Please design the upright shaft that turns a scrubbing pad under a window cleaning robot. Heights are from the pane. The lower bearing, 8 × 16 × 5 mm, sits at z 17 to 22 with an inner ring 10.6 across. The upper one, 5 × 11 × 5, sits at z 37 to 42 with an inner ring 7.1 across. An acetal worm wheel with an 8 mm bore occupies z 24 to 36. Below, the pad's plastic hub may reach from z 9 to 16.5 and will be shaped to your shaft's end; it must turn with it and come off for service. The drive gives 1.37 N m, 2.4 at its current limit, both ways. Suction pushes the shaft up with about 13 N, and the worm adds up to 25 N, up or down. The lower end is wet with cleaning fluid. 100,000 pieces a year.

Water at the lower end and a seal-tight bearing seat call for stainless steel; 303 cuts freely on a bar lathe. The shaft is 33 mm long, from z 9 to 42.

The greatest thrust goes up, so the step from 8 to 5 mm at z 37 bears on the upper ring. A chamfer trims that shoulder to 7 mm, so it touches only the inner ring. The upper journal is a light press, the lower one slides with 0.01 mm of play. A 10 mm collar at z 22.2 to 24 seats the wheel and keeps the shaft from dropping through; it too stays within the inner ring.

The wheel is pressed on at 8 mm, over a knurl. For the pad I mill two flats 5.5 mm apart over 7.7 mm, and tap the end M3, 8 mm deep, for one screw. The weakest section is there: a 5.5 mm round with a 3 mm hole sees about 80 MPa at 2.4 N m, which 303 bears.

CAD program (FreeCAD, mm):

```python
"""Pad shaft."""

import math
import FreeCAD as App
import Part
from FreeCAD import Vector

WALL = 2
BASE_Z = 15  # underside of the base
FLOOR = BASE_Z + WALL
JOURNAL_PLAY = 0.01
END_PLAY = 0.2
BEARING_PRESS = 0.006  # k5
LOWER_BEARING = (8, 16, 5)
UPPER_BEARING = (5, 11, 5)
SHAFT_D, SHAFT_FLATS, SHAFT_COLLAR = 8, 5.5, 10
SHAFT_FOOT, HUB_TOP = 9, 16.5
COLLAR_Z = FLOOR + LOWER_BEARING[2]
WHEEL_SEAT = COLLAR_Z + 2
UPPER_Z = 37
SHAFT_THREAD, SHAFT_THREAD_L = 3, 8
ENDS = (0, 180)  # the two flats are alike, half a turn apart


def outline(corners):
    """A closed outline."""
    points = [Vector(x, 0, z) for x, z in corners]
    return Part.Face(Part.makePolygon(points + points[:1]))


def turned(corners):
    return outline(corners).revolve(Vector(0, 0, 0), Vector(0, 0, 1), 360)


def pin(d, mouth, end, lead_in=0.0):
    """A plain hole, with a lead-in at its mouth."""
    way = math.copysign(lead_in, end - mouth)
    rim = [(d / 2 + lead_in, mouth), (d / 2, mouth + way)] if lead_in else [(d / 2, mouth)]
    return turned([(0, mouth), *rim, (d / 2, end), (0, end)])


SHAFT_TOP = UPPER_Z + UPPER_BEARING[2]


def shaft_corners():
    r, top_r, collar = (SHAFT_D - JOURNAL_PLAY) / 2, (UPPER_BEARING[0] + BEARING_PRESS) / 2, COLLAR_Z + END_PLAY
    return [(r - 0.5, SHAFT_FOOT), (r, SHAFT_FOOT + 0.5), (r, collar), (SHAFT_COLLAR / 2, collar), (SHAFT_COLLAR / 2, WHEEL_SEAT), (SHAFT_D / 2, WHEEL_SEAT),
            (SHAFT_D / 2, UPPER_Z - 0.5), (SHAFT_D / 2 - 0.5, UPPER_Z), (top_r, UPPER_Z), (top_r, SHAFT_TOP - 0.4), (top_r - 0.4, SHAFT_TOP)]


SHAFT_FLAT_L = HUB_TOP + 0.2 - SHAFT_FOOT
SHAFT_DRILL, SHAFT_DRILL_L = 2.5, 10.5

shaft = turned([(0, SHAFT_FOOT), *shaft_corners(), (0, SHAFT_TOP)])

flat = Part.makeBox(SHAFT_D, 3, SHAFT_FLAT_L, Vector(-SHAFT_D / 2, SHAFT_FLATS / 2, SHAFT_FOOT))
for turn in ENDS:
    shaft = shaft.cut(flat.rotated(Vector(0, 0, 0), Vector(0, 0, 1), turn))

foot = Vector(0, 0, SHAFT_FOOT)
thread = pin(SHAFT_THREAD, 0, SHAFT_THREAD_L, 0.2)
drill = turned([(0, 0), (SHAFT_DRILL / 2, 0), (SHAFT_DRILL / 2, SHAFT_DRILL_L), (0, SHAFT_DRILL_L + 0.3 * SHAFT_DRILL)])
shaft = shaft.cut(thread.translated(foot))
shaft = shaft.cut(drill.translated(foot))

result = shaft
Part.show(result)
```
